The last thing to touch the floor behind a scrubbing robot is the rear squeegee blade. It must leave the floor dry, and it's a wear part that cleaners change.

Heights are from the floor.
- The beam's rear face is an arc of 1,150 mm radius, from 18 to 49 mm up; a lip closes it above.
- Seven M5 screws, 30 mm up, at 0, ±110, ±220 and ±330 mm across. A metal strap clamps the blade from 20 to 40 mm up.
- Wiped width: 840 mm.
- The beam can be set up to 5 mm lower, which lays the blade over.
- Water, detergent and sharp grit, at 1.2 m/s.
- 200 a year, plus spares.

A wear part should be as plain as possible, so this is a flat strip cut from 3 mm natural rubber sheet. Natural rubber resists tearing on grit and stays supple in water and detergent. The curve costs nothing, because the screws pull the strip round the beam.

Round the arc, 840 mm of width needs a strip about 859 mm long. It is 48 mm high, 1 mm less than the space under the lip, so it goes in without trimming. Below the beam 18 mm hangs free, enough to lie over when the beam is set 5 mm lower.

The lower edge is straight and has no notches, since this blade has to hold the water back. The seven 5.5 mm holes are symmetrical about the middle, so a worn blade can be turned end for end and wipes with its second edge before it is thrown away.

CAD program (CadQuery, mm):

```python
"""Rear blade."""

import math
import cadquery as cq

CLEAR = {3: 3.4, 4: 4.5, 5: 5.5, 6: 6.6, 8: 9}  # clearance holes, ISO 273
RUBBER_T = 3
BLADE_Y = 297
BLADE_R = 1150
BLADE_H = 48
SQUEEGEE_W = 840
BLADE_BOLT_Z = 30
BLADE_BOLTS = (-330, -220, -110, 0, 110, 220, 330)


def polar(radius, degrees):
    return radius * math.cos(math.radians(degrees)), radius * math.sin(math.radians(degrees))


def drills(d, reach=10):
    """The holes of fasteners that stand along the blade."""
    holes = cq.Workplane("XY")
    for x in BLADE_BOLTS:
        way = polar(1, 90 - math.degrees(math.asin(x / BLADE_R)))
        origin = (way[0] * BLADE_R, blade_centre + way[1] * BLADE_R, BLADE_BOLT_Z)
        spot = cq.Plane(origin=origin, xDir=(0, 0, 1), normal=(way[0], way[1], 0))
        holes = holes.add(cq.Workplane(spot).circle(d / 2).extrude(reach, both=True))
    return holes.combine()


blade_centre = BLADE_Y - BLADE_R
near, far = BLADE_R, BLADE_R + RUBBER_T
turn = math.degrees(math.asin(SQUEEGEE_W / 2 / far))

result = (
    cq.Workplane("XY", origin=(0, blade_centre, 0))
    .moveTo(*polar(near, 90 - turn))
    .lineTo(*polar(far, 90 - turn))
    .threePointArc((0, far), polar(far, 90 + turn))
    .lineTo(*polar(near, 90 + turn))
    .threePointArc((0, near), polar(near, 90 - turn))
    .close()
    .extrude(BLADE_H)
    .cut(drills(CLEAR[5]))
)
```
